Each upper wall bay of a dusty wood and foam router is an opening 1775 mm long and 1038 mm high between steel tubes, and it needs a panel that keeps chips in and braces the wall against 3650 N along its top. Two stiffening channels lie against the panel: one 120 mm wide along it, centred 128 mm above the opening's lower edge, and one 100 mm wide up its middle. A cable of up to 7 mm may pass through a rubber bush for a 16 mm hole, 32.5 mm from the end post and 53 mm above the opening's lower edge; 80 panels are needed a year, for left and right walls, front and rear.

A flat sheet of DC01, 2 mm thick, closes the opening and is stitch-welded all round. If one panel took the whole 3650 N, its shear stress would be 3650 / (1772 x 2) = 1 MPa. The largest field between the stiffeners is about 840 x 850 mm and buckles at about 9.3 x 190,000 x (2/850)² = 10 MPa, so the sheet stays flat. Two millimetres also takes stitch welds against thick tube without burning through.

The sheet is 1772 x 1035 mm, which leaves 1.5 mm all round, and 10 mm is cut off each corner. One exactly as large as the opening, with square corners, wouldn't go in if the welded frame were a millimetre or two short, and it would meet the weld beads where the tubes join. The hole is placed from the sheet's middle, so the gap doesn't shift it from the cable. Sealant closes the corners and the gaps between the stitches, but only after the welded frame has been stress-relieved, as that heat would burn it out.

Laser cutting gives the outline and the 16 mm hole in one step and needs no tool. There is only one hole, near one end. Turning the sheet round brings it to the end post in every bay, so a single cutting program serves all four places.

CAD program (CadQuery, mm):

```python
"""Upper skin. The origin is the middle of one face; x points to the end post and y up."""

import cadquery as cq

LENGTH = 4150
HEIGHT = 2710
TIER = 1370
POST_H = 200
TOP_BEAM_H = 100
BAY = (LENGTH - 3 * POST_H) / 2
TIER_GAP = 2  # the tube below the opening starts this far above the joint in the wall
UPPER_BAY = (TIER + TIER_GAP + POST_H, HEIGHT - TOP_BEAM_H)
SKIN_T = 2
SKIN_GAP = 1.5  # all round, for the welded frame's tolerance
SKIN_CORNER = 10  # cut off, clear of the weld beads where the tubes join
GROMMET_HOLE = 16
FRONT_STOP_Z = 1625
STOP_PAD_T = 6
STOP_BOX_H = 53
STOP_RISE = STOP_PAD_T + STOP_BOX_H / 2  # from the end post to the middle of the cable

SKIN_WAY = (BAY / 2 - STOP_RISE, FRONT_STOP_Z - sum(UPPER_BAY) / 2)  # for the cable and its rubber bush
w = BAY - 2 * SKIN_GAP
h = UPPER_BAY[1] - UPPER_BAY[0] - 2 * SKIN_GAP
t = SKIN_T

result = (
    cq.Workplane("XY")
    .rect(w, h)
    .extrude(t)
    .edges("|Z")
    .chamfer(SKIN_CORNER)
    .faces(">Z")
    .workplane(origin=(0, 0, t))
    .pushPoints([SKIN_WAY])
    .hole(GROMMET_HOLE)
)
```
